A satellite antenna sits on top of a hollow mast on an underwater vehicle. It needs a cover that keeps it dry at 50 m (0.49 MPa) and lets its signals through from above. Two covers a year.

Datum: the mast's top shoulder, 36 mm across.
- A stud M24 × 1.5 rises 15 mm from the shoulder. Its first 2 mm are a plain neck of 24 mm, and the full thread starts at 5 mm.
- An O-ring, 24 mm inside with 2 mm cord, seals round the neck against the shoulder.
- The antenna is 21 mm across and stands from 15 to 23 mm, soft pad included.
- The cover is put on and taken off by hand, in fresh and salt water.

Signals must pass the roof, so metal is out. Acetal passes them, does not corrode and cuts a clean thread. I turn the hollow side first and then the crown; a short straight band at the foot of the dome gives the jaws a hold.

The mouth has a gland 29.2 mm across and 1.6 mm deep, which squeezes the 2 mm cord by 20% and still lies within the 36 mm shoulder. Behind it a plain 24.3 mm bore takes the stud's neck, so the faces meet before the thread binds. The thread runs to 18 mm and the 22.5 mm bore to 23 mm, where it just holds the antenna and its pad.

The dome is 30 mm high. That leaves 7 mm of roof in the middle and about 5 mm at the bore's edge: 1.24 × 0.49 × (11.25/5)² = 3 MPa. At 62 mm across, the cap can be gripped and turned by hand.

The model, in CadQuery:

```python
"""Mast cap."""

import cadquery as cq

AFT_THREAD = 24
FINE_PITCH = 1.5
GLAND_W = 2.6
GLAND_H = 1.6
NECK_PLAY, NECK_BORE_L = 0.3, 3.5  # a plain bore takes the stud's neck, so that the shoulder seats first
DOME_D, DOME_H, DOME_RIM = 62, 30, 4
DOME_LAND = 7  # a straight band for the jaws
DOME_BORE_L, DOME_THREAD_L = 23, 18


def gland(size, face, way):
    """The mouth of a mast's thread, from its face inward: the O-ring's gland, then the bore for the stud's neck."""
    outer, neck = size / 2 + GLAND_W, (size + NECK_PLAY) / 2
    return [(outer, face), (outer, face + way * GLAND_H), (neck, face + way * GLAND_H), (neck, face + way * NECK_BORE_L)]


MAST_CORE_D = AFT_THREAD - FINE_PITCH
DOME_R = ((DOME_D / 2) ** 2 + (DOME_H - DOME_LAND) ** 2) / (2 * (DOME_H - DOME_LAND))
DOME_GLAND = gland(AFT_THREAD, 0, 1)

room = [(0, DOME_BORE_L), (MAST_CORE_D / 2, DOME_BORE_L), (MAST_CORE_D / 2, DOME_THREAD_L), (AFT_THREAD / 2, DOME_THREAD_L), (AFT_THREAD / 2, NECK_BORE_L)]
cap = (
    cq.Workplane("XZ")
    .moveTo(DOME_D / 2 - DOME_RIM, 0)
    .radiusArc((DOME_D / 2, DOME_RIM), -DOME_RIM)
    .lineTo(DOME_D / 2, DOME_LAND)
    .radiusArc((0, DOME_H), -DOME_R)
    .polyline([*room, *DOME_GLAND[::-1]], includeCurrent=True)
    .close()
    .revolve(360, (0, 0), (0, 1))
)

result = cap
```
